Behind a smoked window in a toy robot's face sit two square dot displays on a circuit board. This piece hides the board and everything else round the displays, so that only the dots show.

Datum: the board's front face, at the middle between the displays. The displays are 20.2 mm square and 6.0 mm high, with centres at x = ±14.5 mm. The window's rear face lies 6.3 mm in front of the board. A collar surrounds the space, 62.2 × 34.2 mm inside with 6 mm corners, and widens slightly toward the board. The piece is put in from behind, after the window and before the board. It is the first thing that the loose window meets when pushed inward, ahead of the displays, so it takes a thumb's push on the pane; otherwise it has no load but its own weight and knocks. It must not rattle much or press on the window. Indoors, some warmth from the displays. One in each robot, 30,000 a year.

Nothing needs to fasten this piece: board, window and collar shut it in on every side. So it can be a plain tray, open toward the board, moulded in black ABS that swallows stray light.

The outline is 62.0 × 34.0 mm, about 0.2 mm clear of the collar all round, and it narrows by draft toward the window as the collar does. The depth is 6.2 mm, which leaves 0.1 mm before the window. That is too little to rattle much, and it keeps the board's screws from squeezing the pane. A thumb on the pane bends the front wall by about 0.2 mm before the displays take the push. Even if the bar between the openings bends only over their 20.5 mm, that is about 17 MPa, against some 40 MPa that ABS bears.

Front and side walls are 1.3 mm. Two openings of 20.5 mm square give each display 0.15 mm a side, close enough that no gap shows through smoked plastic. An 8.5 mm bar remains between them. The displays end 0.2 mm behind the mask's front face, so the dots and the black surround look like one surface. Tray and openings all draw one way.

The part in OpenSCAD (millimetres):

```openscad
// Mask.

$fn = 96;

DRAFT = 0.7;
RIB = 1.3;
OPENING = [62.2, 34.2, 6];  // width, height, corner radius
WINDOW_AT = 10.5;
MATRIX = [20.2, 6];
MATRIX_AT = 14.5;
FACE_BOARD_AT = WINDOW_AT - MATRIX[1] - 0.3;

// The rounded outline at z = root, drawn in by the draft toward z = tip.
module drafted(width, height, corner, root, tip) {
    rise = tip - root;
    hull()
        for (x = [-1, 1], y = [-1, 1])
            translate([x * (width / 2 - corner), y * (height / 2 - corner), root])
                cylinder(h = rise, r1 = corner, r2 = corner - rise * tan(DRAFT));
}

module mask_form(inset = 0) {
    grow = -0.1 - inset;
    drafted(OPENING[0] + 2 * grow, OPENING[1] + 2 * grow, OPENING[2] + grow,
            inset > 0 ? -1 : 0, WINDOW_AT - FACE_BOARD_AT - 0.1 - inset);
}

difference() {
    mask_form();
    mask_form(RIB);
    for (x = [-MATRIX_AT, MATRIX_AT])
        translate([x, 0, 0])
            cube([MATRIX[0] + 0.3, MATRIX[0] + 0.3, 3 * MATRIX[1]], center = true);
}
```
